This piston seal draws and expels strong acids, alkalis and solvents in a hand-driven dispenser's glass cylinder, 31.9 mm in bore, over a 125 mm stroke at up to 0.5 bar, and must still seal after autoclaving in place at 121 °C. It fits on the end of a glass piston tube 22 mm across, with a 0.5 mm end chamfer and a groove 0.5 mm deep whose near flank slopes at 45° from 9.6 mm above the tube's end; at the bottom of the stroke that end stands 3 mm above the cylinder's floor, where an 11 mm riser opens, crossed by a 5 mm outlet passage centred 8 mm below the floor, and little air may stay in the riser. An FKM O-ring, 26 × 2.5 mm, may back the seal on the dry side but mustn't meet the liquid, and 8,000 seals are needed a year.

The liquid may touch only something that resists acids, alkalis and solvents alike, so the whole piece is PFA. PFA takes a set in the autoclave, hence a thin skirt with rubber behind it: 0.5 mm thick, with a land 0.1 mm over the bore. The 2.5 mm O-ring sits in a 2.2 mm gap level with that land and keeps pressing it out. A narrow slot below the ring frees the skirt to flex.

The piece is moulded, then the skirt is turned, because so small an interference needs a cut size.

The body is 31.4 mm across. At 121 °C it grows by 31.4 × 0.00013 × 100 = 0.4 mm, still less than its 0.5 mm of clearance.

The cup grips the tube, and its bead bears on the groove's 45° flank, which draws the tube home without end play. A 3 mm floor lands on the cylinder's floor. From it a hollow nose reaches 5.5 mm into the riser to drive out air, ending level with the top of the outlet passage.

The part in CadQuery (millimetres):

```python
"""Sealing lip. Pressed on the core, the glass piston tube. z is 0 at the tube's end, 3 mm above the cylinder's floor at the bottom of the stroke;
FLOOR (the cylinder's floor) and PORT_Z (the outlet passage) are heights above the rim of the dispenser's bottle. An O-ring on the dry side keeps the thin skirt on the glass, whatever set the autoclave gives it."""

import cadquery as cq

FLOOR = 36
PORT_Z = 28
RISER_TOP = 11
PASSAGE_D = 5
BARB = 0.5
BORE = 31.9
CORE_D = 22
GROOVE_Z = 11
CUP_DEPTH = 15
LIP_FLOOR = 3
GROOVE = [(CORE_D / 2, GROOVE_Z - 1.4), (CORE_D / 2 - BARB, GROOVE_Z - 0.9), (CORE_D / 2 - BARB, GROOVE_Z + 0.9), (CORE_D / 2, GROOVE_Z + 1.7)]
CUP_FILLET = 0.5
LIP_TIGHT, LIP_T, LIP_Z, LIP_LAND, LIP_TOP, LIP_RING, LIP_CORD = 0.1, 0.5, 2.8, 0.7, 4.2, 26, 2.5


def outline(*points):
    """A closed outline; a third number rounds that corner."""
    corners = [p[:2] for p in points]
    sketch = cq.Sketch().polygon(corners + corners[:1])
    for p in points:
        if len(p) == 3:
            sketch = sketch.reset().vertices(cq.selectors.NearestToPointSelector((*p[:2], 0))).fillet(p[2])
    return sketch.reset()


def turned(*points):
    return cq.Workplane("XZ").placeSketch(outline(*points)).revolve(360, (0, 0, 0), (0, 1, 0))


def cup(r, catch, *corner):
    """The bore that takes an end of the core. Its bead bears on the groove's 45 degree flank and draws the core home, without end play."""
    (edge, z), bead = GROOVE[0], CORE_D / 2 - catch
    return [(r - 0.1, 0, *corner), (r, z + edge - r), (bead, z + edge - bead), (bead + 0.05, GROOVE_Z + 0.7),
            (CORE_D / 2 + 0.1, GROOVE_Z + 1.7), (CORE_D / 2 + 0.3, CUP_DEPTH)]


LIP_R, SKIRT_R = (BORE + LIP_TIGHT) / 2, BORE / 2 - 0.25
LIP_OUTSIDE = [(SKIRT_R, -LIP_FLOOR), (SKIRT_R, LIP_Z - 1.2), (LIP_R, LIP_Z - LIP_LAND / 2), (LIP_R, LIP_Z + LIP_LAND / 2), (SKIRT_R, LIP_TOP)]

inside, hub, shelf = SKIRT_R - LIP_T, LIP_RING / 2, LIP_Z - LIP_CORD / 2
nose = PORT_Z + PASSAGE_D / 2 - FLOOR - LIP_FLOOR
lip = turned(
    (0, nose), (4, nose, 1), (RISER_TOP / 2 - 0.6, -LIP_FLOOR, 0.6),  # the nose drives the air out of the riser
    *LIP_OUTSIDE, (inside, LIP_TOP), (inside - 0.05, -1, 0.4), (inside - 1.05, -1, 0.4), (inside - 1.1, shelf), (hub, shelf, 0.6),
    (hub - 0.15, CUP_DEPTH), *reversed(cup(CORE_D / 2 - 0.08, 0.3, CUP_FILLET)), (3, 0), (2, nose + 2.2, 1), (0, nose + 2.2))

result = lip
```
